Six of these keep a 1.6 kg table-top grill from sliding or marking the worktop, so we need 600,000 a year. Four fit the ends of hollow plastic legs, and two a broader heel with the same sockets.
- The leg's end is flat, 13 mm across, and must stand 4 mm above the table.
- Its blind socket is 8 mm across at the mouth, narrows by 0.5° per side, and is at least 15 mm deep.

When somebody leans on the front grip, two feet carry nearly everything: 60 N of hand and 16 N of weight, or 38 N each. Hot fat and washing-up liquid get onto them. They are pushed in by hand, must stay in when the cooker is lifted or dragged, and the leg is brittle, so it mustn't be wedged apart.

The foot is compression-moulded in NBR rubber, which grips the table and stands fat.

Its pad is 12 mm across, just inside the leg's end, and 4 mm high, with the lower edge rounded by 1.5 mm. That leaves a flat 9 mm across, so 38 N presses with 0.6 MPa, which solid rubber bears easily.

The stem is 8 mm thick and 8 mm long, so it fills the mouth of the socket. Two barbed rings stand out a further 0.4 mm all round. They slope toward the tip, so they go in more easily than they come out.

A hole of 3.5 mm runs down the stem from its tip. The wall can then give inward as the barbs are squeezed, which spares the brittle leg. The tip is chamfered by 0.6 mm to find the socket.

CAD program (OpenSCAD, mm):

```openscad
// Foot.

$fn = 96;

DRAFT = 1;
FOOT_R = 6;
FOOT_H = 4;
FOOT_FILLET = 1.5;
SOCKET_D = 8;
STEM_L = 8;
STEM_CHAMFER = 0.6;
STEM_BARB = 0.4;
BARB_L = 2;
BARB_Z = [2, 5];
BORE_D = 3.5;
eps = 0.01;

module foot() {
    rotate_extrude()
        hull() {
            translate([0, -FOOT_H])
                square([FOOT_R - FOOT_FILLET, FOOT_H]);
            translate([0, FOOT_FILLET - FOOT_H])
                square([FOOT_R, FOOT_H - FOOT_FILLET]);
            translate([FOOT_R - FOOT_FILLET, FOOT_FILLET - FOOT_H])
                circle(r = FOOT_FILLET);
        }
}

module stem() {
    rotate_extrude()
        polygon([
            [0, -eps],
            [SOCKET_D / 2, -eps],
            [SOCKET_D / 2, STEM_L - STEM_CHAMFER],
            [SOCKET_D / 2 - STEM_CHAMFER, STEM_L],
            [0, STEM_L]
        ]);
}

module barb() {
    cylinder(h = BARB_L, r1 = SOCKET_D / 2 + STEM_BARB, r2 = SOCKET_D / 2);
}

// cored hole: 3.5 across at the foot, widening toward the top
module bore() {
    h = STEM_L + eps;
    cylinder(h = h, r1 = BORE_D / 2, r2 = BORE_D / 2 + h * tan(DRAFT));
}

difference() {
    union() {
        foot();
        stem();
        for (z = BARB_Z) // barbed rings, squeezed in the socket
            translate([0, 0, z])
                barb();
    }
    bore();
}
```
